- Carries a sample can on top of an underwater drone: 40 mm across, up to 0.5 kg, lying across the drone and held by a hook and loop strap 25 mm wide and 2 mm thick.
- Datum: on the payload plate's upper face, midway between the two M5 threads to be used, which lie 25 mm to each side; x runs aft.
- Neighbours on the plate: an antenna mast ends at x = −43. A switch's foot, 5 mm high, starts at x = 44, and its body at x = 53.
- The crew changes cans by hand, with gloves on.
- Loads: the can with a jolt of three times its weight, 15 N in any direction; the drag of a 1.5 m/s current is less.
- Sea water to 300 m. Quantity: 30 a year.

With only 15 N to hold, shape matters more than strength. The can needs a round seat, and the strap needs a way under it. A milled block would need a curved tunnel cut from the side; sintering PA12 forms it at no extra cost.

The seat is a trough of 20 mm radius, its axis 37 mm above the plate. Under it runs a curved slot, 26 mm wide and 2.9 mm thick, so the strap passes with room to spare and can't slip off sideways. It leaves 2.7 mm of nylon between strap and can.

The foot is 58 x 64 mm and 5 mm thick. It widens beyond the 36 mm block to give the two M5 heads room. Its front edge lies 17 mm ahead of the screws, so a 15 N push forward at can height loads them with about 15 × 37 / 17 = 33 N. A 6 mm upright with a window stands at the front.

The part in CadQuery (millimetres):

```python
"""Strap cradle. A seat for a payload can, which the strap holds.

The brief's datum lies at x = 25, y = 0, z = 113 here; x runs aft and z up.
"""

import cadquery as cq

SADDLE_TOP = 108
DECK_T = 5
GRID = 25
DECK_TOP = SADDLE_TOP + DECK_T
MAST_TOP = 173
STRAP_X, STRAP_H, STRAP_R, STRAP_WIDE = 46, 150, 23, 25
FITTING_T = 5
CLEAR = {3: 3.4, 4: 4.5, 5: 5.5, 6: 6.6}
BOTH = (-1, 1)


def block(x, y, z):
    """A box between limits."""
    return cq.Workplane("XY", origin=(min(x), min(y), min(z))).box(
        abs(x[1] - x[0]), abs(y[1] - y[0]), abs(z[1] - z[0]), centered=False
    )


def ears(x):
    """Two screws into the payload grid, through the foot of a fitting."""
    return [(x, side * GRID) for side in BOTH]


seat = cq.Workplane("XZ", origin=(STRAP_X, 0, STRAP_H))
saddle = seat.circle(STRAP_R - 3).extrude(20, both=True)
strap = (
    seat.circle(STRAP_R + 2.6)
    .circle(STRAP_R - 0.3)
    .extrude(STRAP_WIDE / 2 + 0.5, both=True)
)
screws = (
    cq.Workplane("XY", origin=(0, 0, DECK_TOP))
    .pushPoints(ears(GRID))
    .circle(CLEAR[5] / 2)
    .extrude(FITTING_T)
)

cradle = (
    block((8, STRAP_X + 20), (-GRID - 7, GRID + 7), (DECK_TOP, DECK_TOP + FITTING_T))
    .union(block((8, STRAP_X + 20), (-18, 18), (DECK_TOP, STRAP_H - 12)))
    .union(block((8, 14), (-18, 18), (DECK_TOP, MAST_TOP - 1)).edges("|X").fillet(4))
    .cut(block((8, 14), (-11, 11), (STRAP_H - 2, MAST_TOP - 7)))
    .cut(saddle)
    .cut(strap)
    .cut(screws)
)

result = cradle
```
